This bracket holds one finger module of a bench-mounted robot hand behind a vertical palm plate, and the same pattern must set the module's backward lean to either 38 or 26 degrees. Measured from the plate's back face, on the finger's centreline and level with the pivot, the plate has M6 bolt holes 12 and 27 mm down and 3 mm dowels 11 mm to each side at 19.5 mm down; the pivot axis lies 17 mm back, and the bolts can be turned only from the front. The module's foot is 40 mm wide, with an M3 thread in each side at the pivot and a 2 mm locking hole 9.5 mm from it, 38 degrees above the module's own rearward direction; a fingertip 200 mm from the pivot pushes with 10 N, fingers stand 62 mm apart, and 15 brackets are needed a year.

A U of 2 mm 5052 sheet, laser-cut and bent, needs no tooling at 15 a year. It is 40.3 mm wide inside, so the 40 mm foot slides in and the pivot screws draw the flanges against it.

Each flange has its own lean hole, 9.5 mm from the pivot. The right one is level with the pivot and gives 38 degrees. The left one is turned up by 12 degrees and gives 26. A 2 mm dowel goes through one of them. The tip load puts 10 × 200 / 9.5 = 210 N on it, which is 62 MPa on 1.7 mm of the sheet's thickness, as the dowel is set 0.3 mm deep.

Nobody can hold a nut behind the web, so its two 8.75 mm holes take self-clinching M6 nuts. Two 3.02 mm holes fit the plate's dowels and keep the finger from turning on its bolts. The flanges rise above the web only from 7 mm back, clear of the bend, which ends 4 mm from the plate.

The model, in CadQuery:

```python
"""Finger bracket."""

import math
import cadquery as cq

CLEAR = {1.6: 1.8, 2: 2.4, 2.5: 2.9, 3: 3.4, 4: 4.5, 6: 6.6}
DOWEL_D = 2
PIN_D = 3
PIN_ROOM = 0.02  # a pin is bonded into one of its holes with retaining compound, and slips into the others
DOWEL_ROOM = DOWEL_D + PIN_ROOM
PIN_HOLE = PIN_D + PIN_ROOM
HOUSING_W = 40
FINGER_LOCK = 9.5
PIVOT_BACK = 17
BOLT_Z = (-12, -27)
SHEET_T, SHEET_R, BRACKET_IN = 2, 2, HOUSING_W + 0.3  # the pivot screws draw the flanges in
BRACKET_DOWEL_X, BRACKET_DOWEL_Z = 11, -19.5  # two dowels set each bracket's fan
CLINCH_HOLE = 8.75
FINGER_FLANGE = [(0, -43), (11, -43, 3), (31, -14, 10), (34, 5.5, 4), (11.5, 5.5, 5), (7, -3, 2), (0, -3)]  # from the palm plate's back and the pivot's height
LEANS = {1: 38, -1: 26}
LEAN_HOLE_ANGLE = 38


def polar(r, degrees):
    return r * math.cos(math.radians(degrees)), r * math.sin(math.radians(degrees))


def pair(x, y):
    return [(-x, y), (x, y)]


FINGER_BRACKET_BOLTS, FINGER_BRACKET_DOWELS = [(0, z) for z in BOLT_Z], pair(BRACKET_DOWEL_X, BRACKET_DOWEL_Z)

half = BRACKET_IN / 2
reach = half + 2 * SHEET_T


def finger_flange():
    side_view = cq.Workplane("YZ").workplane(offset=-reach)
    flange = side_view.polyline([p[:2] for p in FINGER_FLANGE]).close().extrude(2 * reach)
    for y, z, *radius in FINGER_FLANGE:
        if radius:
            flange = flange.edges(cq.selectors.NearestToPointSelector((0, y, z))).fillet(radius[0])
    pivot = side_view.center(PIVOT_BACK, 0).circle(CLEAR[3] / 2).extrude(2 * reach)
    return flange.cut(pivot)


section = (
    cq.Workplane("XY")
    .box(BRACKET_IN + 2 * SHEET_T, 60, 160, centered=(True, False, True))
    .edges("|Z and <Y")
    .fillet(SHEET_R + SHEET_T)
    .faces("|Z or >Y")
    .shell(-SHEET_T)
)
part = section.intersect(finger_flange())

back = cq.Workplane("XZ")
part = part.cut(back.pushPoints(FINGER_BRACKET_BOLTS).circle(CLINCH_HOLE / 2).extrude(-SHEET_T))
part = part.cut(back.pushPoints(FINGER_BRACKET_DOWELS).circle(PIN_HOLE / 2).extrude(-SHEET_T))

for side, lean in LEANS.items():
    y, z = polar(FINGER_LOCK, LEAN_HOLE_ANGLE - lean)
    lean_hole = (
        cq.Workplane("YZ")
        .workplane(offset=side * (half + SHEET_T))
        .center(PIVOT_BACK + y, z)
        .circle(DOWEL_ROOM / 2)
        .extrude(-side * SHEET_T)
    )
    part = part.cut(lean_hole)

result = part
```
